A pull starter's reel turns on a steel post inside a housing with a floor of only 1 mm sheet steel. This part joins post and floor, and anchors the inner end of the rewind spring. Heights are from its face towards the post.

- Post: foot 25 mm across with a flat 7.1 mm from the axis, a spigot 8 mm in diameter and 1.5 mm long, and a weld ring of 11.4 mm diameter.
- Bending from the post: 2.1 N m.
- Spring: strip 8 mm wide, 0.4 to 8.4 mm high. Its hook opens from 7.9 to 12.7 mm from the axis, beyond the flat, and pulls along the flat with 45 N. The coils wind on a 12.5 mm radius.
- Floor: flat, with air slots from 42.5 mm radius outwards.
- A turning skirt passes 1.2 mm above, at 36 to 39 mm radius.
- 200,000 a year.

A flat disc of 2 mm S355, 80 mm across, spreads the post's bending over the thin floor and stops short of the air slots. It leaves room for spot welds. An 8.2 mm hole centres the spigot.

The spring's anchor is a tab lanced from the disc and bent up, so it needs no extra piece or weld. It is 3.8 mm wide and stands 7.5 mm above the face. Its faces lie 9.7 and 11.7 mm from the axis, inside the hook, and its corners stay within the 12.5 mm radius on which the coils wind.

The hook pulls on the tab's edge, its stiff direction: 45 N x 4.4 mm / 4.8 mm³ = 41 MPa at most in the upright part. The tab's root lies flat in the disc, and there the pull twists it, with a lever from the strip's middle to the disc's mid-thickness: 45 N x 5.4 mm / 3.7 mm³ = 66 MPa of shear. S355 yields in shear at about 205 MPa, so the tab holds. The bend has a 2 mm inside radius, and the window leaves 2 mm of relief on each side of the tab. A progressive die makes the whole piece.

CAD program (CadQuery, mm):

```python
"""Post base. z = 0 is its face on the floor; the face towards the post, from which the brief counts heights, is at z = 2."""

from math import pi
import cadquery as cq

BASE_T, BASE_D, BASE_HOLE_D = 2, 80, 8.2
TAB_X, TAB_W, TAB_H, TAB_BEND_R, TAB_RELIEF, BEND_K = 9.7, 3.8, 9.5, 2, 2, 0.38
TAB_FLAT = TAB_H - BASE_T - TAB_BEND_R + pi / 2 * (TAB_BEND_R + BEND_K * BASE_T)  # from the start of its bend

root = TAB_X - TAB_BEND_R

base = cq.Workplane("XY").circle(BASE_D / 2).circle(BASE_HOLE_D / 2).extrude(BASE_T)
window = (
    cq.Workplane("XY", origin=(root + (TAB_FLAT + TAB_RELIEF) / 2, 0, 0))
    .rect(TAB_FLAT + TAB_RELIEF, TAB_W + 2 * TAB_RELIEF)
    .extrude(BASE_T)
    .edges("|Z")
    .fillet(0.6)
)

# the tab that holds the spiral spring
tab = (
    cq.Workplane("XZ")
    .moveTo(root - 1, 0)
    .lineTo(root, 0)
    .tangentArcPoint((TAB_X + BASE_T, TAB_BEND_R + BASE_T), relative=False)
    .lineTo(TAB_X + BASE_T, TAB_H)
    .lineTo(TAB_X, TAB_H)
    .lineTo(TAB_X, TAB_BEND_R + BASE_T)
    .tangentArcPoint((root, BASE_T), relative=False)
    .lineTo(root - 1, BASE_T)
    .close()
    .extrude(TAB_W / 2, both=True)
)

result = base.cut(window).union(tab)
```
